In a punch press a fixed gear motor must turn a worm that arrives from the side on a rotating disc, and leaves again. The worm ends in a flat tongue, 5 mm thick, with edges rounded to its 14 mm diameter, whose tip stops 20 mm in front of the motor's face, on the motor's axis. The tongue is 15 mm long. It may arrive twisted by up to 15°. The motor's shaft is 12 mm in diameter, stands out 11 mm and has a flat 5.5 mm from its axis. The part between them passes 2.6 N m, 7.8 N m at peak, at up to 3000 rpm, in oil mist and metal dust. The worm gears down 50:1, and play here may add no more than 0.05° either way at the tool. Eighty are needed a year.

The tongue passes through sideways, so the coupling is a fork with a slot open at both ends. I turn it from 16MnCr5, 22 mm in diameter and 27 mm long, and case-harden the jaws, since each arrival rubs them.

The slot is 12 mm deep and overlaps the tongue by 8 mm, with 4 mm free beyond its tip. Over the middle 10 mm it is 5.3 mm wide. That 0.3 mm of play lets the tongue turn about 1.6° either way, which the worm reduces to 0.03° at the tool. Outside this land the walls flare at 20° to a mouth of about 8.3 mm at the rim. A tongue twisted by 15° needs about 8.2 mm, so it just enters and is turned straight.

The other end has a 12 mm bore, 11 mm deep, and an M6 set screw that bears on the shaft's flat. Tightened to 5 N m it presses with about 4.2 kN, and with friction of 0.15 on both sides of the shaft and its 4 mm tip it holds 4.2 x (0.15 x 11.5 + 2) = 15.6 N m, twice the 7.8 N m peak. An M4 screw would be too small: with a 2.5 mm tip and 2 N m, it presses with 2.5 kN and holds 2.5 x (0.15 x 11.5 + 1.25) = 7.4 N m. That is enough for the steady 2.6 N m but short of the peak, which would work it loose as the motor reverses. The floors of slot and bore have 0.5 mm radii against hardening cracks.

CAD program (CadQuery, mm):

```python
"""Index fork."""

import math
import cadquery as cq

ROOT_R = 0.5
FORK_SLOT, FORK_LAND, FORK_FLARE = 5.3, 12, 20  # its mouths take a tongue that stands 15 degrees off
FORK_BORE = (12, 11)
FORK_SLOT_X = -16
FORK_SCREW_D, FORK_SCREW_X = 6, -6.5  # M6: an M4 screw slips at the motor's peak


def make_fork_blank():
    bore = (
        cq.Workplane("YZ", origin=(-1 - FORK_BORE[1], 0, 0))
        .circle(FORK_BORE[0] / 2)
        .extrude(FORK_BORE[1])
        .faces("<X")
        .edges()
        .fillet(ROOT_R)
    )
    return (
        cq.Workplane("YZ", origin=(-28, 0, 0))
        .circle(22 / 2)
        .extrude(27)
        .edges("%CIRCLE")
        .chamfer(0.5)
        .cut(bore)
    )


mouth = FORK_SLOT / 2 + (14 - FORK_LAND / 2) * math.tan(math.radians(FORK_FLARE))
flank = [(14, mouth), (FORK_LAND / 2, FORK_SLOT / 2), (-FORK_LAND / 2, FORK_SLOT / 2), (-14, mouth)]
waste = (
    cq.Workplane("YZ", origin=(-29, 0, 0))
    .polyline(flank + [(-y, -z) for y, z in flank])
    .close()
    .extrude(FORK_SLOT_X + 29)
    .edges("|X")
    .filter(lambda e: abs(e.Center().y) < 10)
    .fillet(5)
    .faces(">X")
    .edges()
    .fillet(ROOT_R)
)
screw_hole = cq.Workplane("XY").center(FORK_SCREW_X, 0).circle(FORK_SCREW_D / 2).extrude(11)

result = make_fork_blank().cut(screw_hole).cut(waste)
```
